The detector of an X-ray C-arm hangs inside the C on a hollow pedestal, which also hides its cable. Two like halves form the pedestal's wall and meet on its mid-plane; design one half. Heights are above the C's centre.

- Below: a flat tray, its top at 426 mm, with a 280 x 116 mm cable opening in its middle. Detector screws with 17 mm washers stand 170 mm either side of the mid-plane and need access from above.
- Above: the C's inner face, radius 635 mm, straight across its width. An 8 mm curved mounting plate lies against it, 144 mm wide and 28 degrees long, and must fit inside the wall and be joined to it.
- Load: about 16 kg in any attitude, plus a 500 N lean on the detector, 280 mm from the mounting plate.
- Visible, wiped daily, no gaps over 3 mm.
- 240 halves a year.

Each half is a shallow U of 4 mm 5052 aluminium, laser-cut and folded once at each end. The two legs meet the other half's legs in upright seams, which are welded, so the pedestal becomes a closed box 330 x 152 mm. Inside it is 144 mm wide, just what the mounting plate needs, and it surrounds the tray's opening with room to spare. The detector screws stay well outside.

The long side's top edge is cut to a 634.5 mm radius, half a millimetre short of the C, so the wall never carries the plate off its seat. The C's face is straight across, so the folded ends are cut level, bends included; the gap there opens to 2.6 mm at most. The wall is 208 mm high in the middle and 187 at the ends.

Strength isn't the issue: 500 N at 280 mm bends the box to less than 1 MPa. The 4 mm is there for welding and knocks. The bends have a 4 mm inner radius, which is tight for this temper at 4 mm, so a trial bend must show that it doesn't crack.

The part in CadQuery (millimetres):

```python
"""Pedestal wall."""

import math
import cadquery as cq

ARC_R = (635, 730)
PEDESTAL_HALF = (165, 76)
PEDESTAL_T = 4
DETECTOR_Z = (348, 426)


def level(z):
    return cq.Workplane("XY", origin=(0, 0, z))


(length, half), t, low = PEDESTAL_HALF, PEDESTAL_T, DETECTOR_Z[1]

# U-shaped wall, open towards +y
wall = (
    level(low)
    .center(0, -half / 2)
    .rect(2 * length, half)
    .extrude(220)
    .edges("|Z").edges("<Y")
    .fillet(2 * t)
)
inside = (
    level(low)
    .center(0, (t - half) / 2)
    .rect(2 * (length - t), half - t)
    .extrude(220)
    .edges("|Z").edges("<Y")
    .fillet(t)
)

# Arched top with a flat shoulder at each end
radius = ARC_R[0] - 0.5
arch_half = length - 2 * t
shoulder = math.sqrt(radius ** 2 - length ** 2)
spring = math.sqrt(radius ** 2 - arch_half ** 2)
arch = (
    cq.Workplane("XZ")
    .moveTo(-length, 0)
    .lineTo(-length, shoulder)
    .lineTo(-arch_half, shoulder)
    .lineTo(-arch_half, spring)
    .threePointArc((0, radius), (arch_half, spring))
    .lineTo(arch_half, shoulder)
    .lineTo(length, shoulder)
    .lineTo(length, 0)
    .close()
    .extrude(half)
)

result = wall.cut(inside).intersect(arch)
```
